Background: a 10 kV rod leaves the top of a porcelain bushing through a rubber seal. A cap presses the seal and shades it from rain. Heights are from the bushing's top face.
- The bushing's head is 34 mm across. Its upper shed lies 13.7 mm below the top face at the cap's edge.
- The rod is 12 mm thick. Its thread starts at height 11.
- The seal is a ring, 12 inside, 22 outside and 8 high. It must end up 6 high and tight on both the rod and the top face.
- A nut presses on the cap through a washer, 13 inside and 20 outside.
- The cap must not touch the head, or the seal would lose its load.
- Live at 10 kV, outdoors, from -25 °C in frost to full sun.
- Needed: 1,800 a year.

The nut's force has to reach the rubber and nothing else. So the inside of the cap stops 1.5 mm above the head, and a conical pocket rises from there to height 6, where it meets the seal. The cone narrows from 27 to 22 mm: as the nut comes down it pushes the rubber inward on the rod as well as down on the head.

Porcelain stands sun and rain beside a live rod without ageing. The cup has no undercuts, so it can be pressed, then glazed and fired.

The skirt has a 37 mm bore, 1.5 mm clear of the head all round, and hangs 6 mm below the top face to keep rain off the seal. It stays well above the shed.

The top lies at height 15, past the start of the thread, with 9 mm of porcelain over the pocket. Its outer edge is rounded by 9 mm, which still leaves a flat 34 mm across for the washer.

The model, in build123d:

```python
"""HV cap. The bushing's top face, from which the brief counts heights, lies at z = 184."""

from build123d import *

ROD_SET = 6
ROD_SEAL_D, SEAL_FLARE, CAP_GAP = {12: 22, 16: 28}, 2.5, 1.5
HV_STEM = 12
HV_NECK_D = 34
HV_HEAD_Z = 184
HV_CAP_D, HV_CAP_Z, HV_CAP_TOP, HV_CAP_ROUND = 52, 178, 199, 9
ON_BASE = (Align.CENTER, Align.CENTER, Align.MIN)


def outline(*corners, plane=Plane.XZ):
    """A closed outline through (u, v), or (u, v, radius) where the corner is rounded."""
    with BuildSketch(plane) as sketch:
        with BuildLine():
            Polyline(*[corner[:2] for corner in corners], close=True)
        make_face()
        for u, v, radius in (corner for corner in corners if len(corner) == 3):
            fillet(sketch.vertices().sort_by_distance((u, v, 0))[0], radius)
    return sketch.sketch


d = HV_CAP_D
z0 = HV_CAP_Z
z1 = HV_CAP_TOP
rounding = HV_CAP_ROUND
head_d = HV_NECK_D
head_z = HV_HEAD_Z
stem = HV_STEM

skirt, mouth, hole, seal = head_d / 2 + CAP_GAP, head_z + CAP_GAP, stem / 2 + 1, ROD_SEAL_D[stem] / 2
with BuildPart() as cap:
    revolve(outline((skirt, z0, 1), (d / 2, z0, 2), (d / 2, z1, rounding), (hole, z1), (hole, mouth), (skirt, mouth)), Axis.Z)
    with Locations((0, 0, mouth)):
        Cone(seal + SEAL_FLARE, seal, ROD_SET - CAP_GAP, align=ON_BASE, mode=Mode.SUBTRACT)

result = cap.part
```
